This housing holds the left driving wheel of a robot vacuum. A gear arm with wheel and motor swings in it. Datum: floor under the axle, mid-tyre. Sizes in mm: forward, up, outward.

- Arm: inner face 8.3 outward. It turns on a 4 mm pin at 55 forward, 22 up, 30 long, head seated 22.5 outward. It drops 21°.
- Arm's top edge: 53.4 up, from 29 to 52 forward. Its horn, 6.4 wide, is at 57, 57.
- Tyre: 60 x 15.
- Motor: 24.4 across, at 52, 40, reaching inward past the housing.
- Spring: pulls 9.3 N forward from 27.75 behind the axle, 57 up, 21.3 outward.
- Drop switch: inboard, 2 mm holes at (29.0, 30.3) and (31.3, 24.2).
- Chassis screws, 2.9, upright, from 17.2 to 24.5 up, at (forward, outward) -28, -16; 62, -16; -38.5, 19.
- Room: 14.5 to 63 up; within 150 of a point 115 inboard, 4 behind.
- Landing: 30 N up at the tyre. 30,000 a year.

Everything hangs on one upright plate, so I mould an ABS box that is open outward and below: a 2 mm plate with back, front and top walls. The tyre keeps 0.7 mm under the roof. The front outer corner is cut off to follow the round body.

The pivot pin is pressed 15.6 mm deep into a long lug and stops on its floor, which leaves the arm free. Two ribs under the roof end the swing. On landing, the upper one takes (30 x 55 - 324) / 24 = 55 N, straight into the roof.

The spring pulls on its post 30 mm off the plate. Alone, the post's 4.1 mm root would carry about 41 MPa all the time, too much for ABS. A web ties it to the roof up to 3 mm below the hook, which leaves about 6 MPa.

A slot 26 mm wide lets the motor swing. Three feet take the chassis screws; one side slide forms their holes.

The model, in build123d:

```python
"""Left wheel housing. The origin is on the floor under the axle, mid-tyre; y is up and z outward.
The right housing is drawn first, with x forward; mirrored into the left one, x points rearward."""

import math
from functools import cache
from build123d import *

THICK = 2.5
WALL = 2
DRAFT, FINE, SHUT_OFF = 1, 0.6, 3  # degrees: on low walls, on tall ones, and on edges where the mould's halves slide shut
COVE, SMALL_COVE = 1, 0.7  # the radius in the inside corners of thick and of thin walls
PRESS = 0.99  # a plastic seat is this much of the pin that is pressed into it
PLAY = 0.1
LEAD_IN = 0.3
BIG_PILOT = 2.3
TINY_BOSS, TINY_PILOT = 4.2, 1.35  # for 1.7 tapping screws
PIN = 2
SHAFT = 4
PIVOT_LENGTH = 30
SIDES = (1, -1)
TOP = 68
SHELL = 56
BELLY = TOP - SHELL
PANEL = 2.5
FLOOR = BELLY + THICK
DECK = TOP - PANEL
CEILING = DECK - THICK
CUP_TOP = 17.2
MICRO_PITCH = 6.5
WHEEL_X = 115
PIVOT = (55, 22)
WHEEL_MOTOR = (52, 40)
DROP = 21
ARM_IN = 8.3
ARM_WIDE = 14
ARM_FLOOR, ARM_OUT = ARM_IN + WALL, ARM_IN + ARM_WIDE
ARM_RIM = ARM_OUT - WALL
HORN = (57, 57)
HORN_R = 3.2
BOX_IN, BOX_OUT, BOX_BACK, BOX_FRONT, BOX_TOP = -11, 24.5, -33.5, 68.3, CEILING - 0.2
BOX_SCREWS = [(99, -28), (99, 62), (134, -38.5)]
SPRING_POST = (-26, HORN[1])
SPRING_POST_D = 3.5
SWITCH_STAND = 1.2
MOTOR_370 = dict(d=24.4, length=30.8, boss=6.4, shaft=2, reach=8, pitch=17, thread=3)


def level(z):
    return Plane.XY.offset(z)


def polar(r, angle, at=(0, 0)):
    return at[0] + r * math.cos(math.radians(angle)), at[1] + r * math.sin(math.radians(angle))


def bearing(a, b):
    return math.degrees(math.atan2(b[1] - a[1], b[0] - a[0]))


def turned(point, angle, at=(0, 0)):
    return polar(math.dist(at, point), bearing(at, point) + angle, at)


def lean(height, draft=FINE):
    return height * math.tan(math.radians(draft))


DROPPED_MOTOR = turned(WHEEL_MOTOR, DROP, PIVOT)
LIFT_SWITCH_TURN = 110
LIFT_SWITCH = polar(-4.5, LIFT_SWITCH_TURN, polar(MOTOR_370["d"] / 2 + 6.05, LIFT_SWITCH_TURN + 90, DROPPED_MOTOR))
LIFT_PEG, LIFT_SCREW = (polar(s * MICRO_PITCH / 2, LIFT_SWITCH_TURN, LIFT_SWITCH) for s in SIDES)


def pegs(spots, d, z0, z1, mode=Mode.ADD, draft=DRAFT):
    """Round bosses or cores, d across at z0, that narrow by their draft toward z1."""
    with BuildSketch(level(z0)) as sketch:
        with Locations(*spots):
            Circle(d / 2)
    extrude(sketch.sketch, z1 - z0, taper=draft, mode=mode)


def bores(spots, d, z0, z1):
    pegs(spots, d, z0, z1, Mode.SUBTRACT, 0)


def seats(spots, d, mouth, end):
    """Straight holes for pins, shafts and bushes, with a lead-in at their mouth."""
    bores(spots, d, mouth, end)
    pegs(spots, d + 2 * LEAD_IN, mouth, mouth + math.copysign(LEAD_IN + 0.1, end - mouth), Mode.SUBTRACT, 45)


def pads(boxes, z0, z1, mode=Mode.ADD, draft=DRAFT, r=0):
    """Ribs, blocks or pockets on rectangles (x0, y0, x1, y1) at z0, that narrow by their draft toward z1."""
    with BuildSketch(level(z0)) as sketch:
        for x0, y0, x1, y1 in boxes:
            with Locations(((x0 + x1) / 2, (y0 + y1) / 2)):
                RectangleRounded(x1 - x0, y1 - y0, r) if r else Rectangle(x1 - x0, y1 - y0)
    extrude(sketch.sketch, z1 - z0, taper=draft, mode=mode)


def wall(outer, inner, z0, z1, angle=DRAFT):
    """A wall between two outlines at z0, that thins by its draft toward z1."""
    with BuildPart() as ring:
        with BuildSketch(level(z0)):
            add(outer)
            add(inner, mode=Mode.SUBTRACT)
        extrude(amount=z1 - z0, dir=(0, 0, 1))
        draft(ring.faces().filter_by(Plane.XY, reverse=True), level(z0), angle)
    add(ring.part)


def roots(part, z, way=1):
    """The inside corners at which walls leave a floor on the level z: upward, or with way = -1 downward."""
    floors, walls = [], set()
    for face in part.faces():
        low, high = sorted(way * (corner.Z - z) for corner in (face.bounding_box().min, face.bounding_box().max))
        if high > 0.01:
            walls.update(face.edges())
        elif low > -0.01 and way * face.normal_at().Z > 0:
            floors += face.edges()
    return ShapeList(edge for edge in floors if edge in walls)


def wrapped(circles, inset=0):
    """The outline of a band laid round circles (centre, radius), listed anticlockwise."""
    ring = [(c, r - inset) for c, r in circles]
    ways = [bearing(a, b) - math.degrees(math.acos((ra - rb) / math.dist(a, b))) for (a, ra), (b, rb) in zip(ring, ring[1:] + ring[:1])]
    with BuildSketch() as sketch:
        with BuildLine():
            for k, (centre, r) in enumerate(ring):
                after, r_after = ring[(k + 1) % len(ring)]
                CenterArc(centre, r, ways[k - 1], (ways[k] - ways[k - 1]) % 360)
                Line(polar(r, ways[k], centre), polar(r_after, ways[k], after))
        make_face()
    return sketch.sketch


ARM_NOSE_R = 13.4


def box_pilots():
    """The three upright screw holes of the wheel housing."""
    with BuildPart() as holes:
        with Locations(*[Location((y, FLOOR - 0.5, x - WHEEL_X), (-90, 0, 0)) for x, y in BOX_SCREWS]):
            Cylinder(BIG_PILOT / 2, CUP_TOP + 9.1 - FLOOR, align=(Align.CENTER, Align.CENTER, Align.MIN))
    return holes.part


FEET = [(y - 3, CUP_TOP - 0.05, y + 3, CUP_TOP + 10.5) for _, y in BOX_SCREWS]
FOOT_Z = BOX_OUT - 8.6


def under_foot():
    """The room under the foot that stands out behind the housing, and the stretch of wall beside it."""
    x0, y0, _, y1 = FEET[2]
    flare = lean(FOOT_Z - BOX_IN, SHUT_OFF)
    with BuildPart() as room:
        pads([(x0 - flare, y0 - flare, BOX_BACK + WALL, y1 + flare)], BOX_IN, FOOT_Z, draft=SHUT_OFF)
    return room.part


@cache
def make_right_wheel_housing():
    plate, rib_end = BOX_IN + WALL, ARM_FLOOR + 1.5
    down_stop = turned(HORN, DROP, PIVOT)[0] - HORN_R + lean(ARM_IN - plate)
    up_stop = WHEEL_MOTOR[1] + ARM_NOSE_R - lean(ARM_IN - plate)
    x0, y0, _, y1 = FEET[2]
    with BuildPart() as housing:
        pads([(BOX_BACK, FLOOR, BOX_FRONT, BOX_TOP)], BOX_IN, plate, draft=0)
        with BuildSketch(mode=Mode.PRIVATE) as outside:
            with Locations((BOX_BACK, FLOOR)):
                Rectangle(BOX_FRONT - BOX_BACK, BOX_TOP - FLOOR, align=Align.MIN)
        with BuildSketch(mode=Mode.PRIVATE) as inside:
            with Locations((BOX_BACK + 2.1, 0)):
                RectangleRounded(BOX_FRONT - BOX_BACK - 4.2, BOX_TOP - 2.1, COVE + 0.2, align=Align.MIN)
        wall(outside.sketch, inside.sketch, plate, BOX_OUT, FINE)
        with BuildSketch(Plane.XZ):  # the corner follows the round body
            Polygon((42, BOX_OUT), (BOX_FRONT + 1, BOX_OUT - 10.5), (BOX_FRONT + 1, BOX_OUT), align=None)
        extrude(amount=-TOP, mode=Mode.SUBTRACT)
        # pivot lug, the two stops of the arm, spring post
        pegs([PIVOT], 9, plate, ARM_IN - 0.2, draft=FINE)
        pads([(PIVOT[0], PIVOT[1] - 2, BOX_FRONT - 1, PIVOT[1])], plate, ARM_IN - 2, draft=FINE)
        pads([(30, up_stop, 32.2, BOX_TOP - 1), (down_stop - 2.2, HORN[1] - 2.6, down_stop, BOX_TOP - 1)], plate, rib_end, draft=FINE)
        pads([(SPRING_POST[0] - 1.5, SPRING_POST[1], SPRING_POST[0] + 1.5, BOX_TOP - 1)], plate, ARM_RIM - 2, draft=FINE)
        pegs([SPRING_POST], SPRING_POST_D + 2 * lean(ARM_RIM + 1 - plate), plate, BOX_OUT, draft=FINE)
        joints = housing.edges().filter_by_position(Axis.Y, BOX_TOP - 2.1, BOX_TOP - 1.7).filter_by_position(Axis.Z, 0, ARM_IN)
        fillet(roots(housing, plate) + joints.filter_by_position(Axis.X, 0, PIVOT[0]), SMALL_COVE)
        # feet, the drop switch's peg and screw boss, and the slot that the motor swings in
        pads(FEET[:2], BOX_IN, BOX_IN - 8, draft=FINE)
        pads([(x0, y0, BOX_BACK + 1.2, y1)], FOOT_Z, BOX_OUT - 2.5, draft=FINE)
        with BuildPart():  # under the foot, the wall is drafted the other way
            with BuildSketch(Plane.XZ):
                Polygon((BOX_BACK, BOX_IN), (BOX_BACK + 1, BOX_IN), (BOX_BACK + 1, FOOT_Z), (BOX_BACK - lean(FOOT_Z - BOX_IN), FOOT_Z), align=None)
            extrude(amount=-TOP)
            add(under_foot(), mode=Mode.INTERSECT)
        add(box_pilots(), mode=Mode.SUBTRACT)
        pegs([LIFT_PEG, LIFT_SCREW], TINY_BOSS, BOX_IN, BOX_IN - SWITCH_STAND)
        pegs([LIFT_PEG], PIN - 0.06, BOX_IN - SWITCH_STAND, BOX_IN - SWITCH_STAND - 4, draft=FINE)
        pegs([LIFT_SCREW], TINY_BOSS, plate, plate + 0.6)
        bores([LIFT_SCREW], TINY_PILOT, BOX_IN - SWITCH_STAND, plate + 0.6)
        extrude(level(BOX_IN) * wrapped([(WHEEL_MOTOR, 13), (DROPPED_MOTOR, 13)]), WALL + SMALL_COVE, dir=(0, 0, 1), mode=Mode.SUBTRACT)
        seats([PIVOT], SHAFT * PRESS, ARM_IN - 0.2, ARM_OUT + 2 * PLAY - PIVOT_LENGTH)  # the pin stops on its floor, and leaves the arm free
    return housing.part


piece = make_right_wheel_housing()

with BuildPart() as left:
    add(piece)
    mirror(about=Plane.YZ, mode=Mode.REPLACE)

result = left.part
```
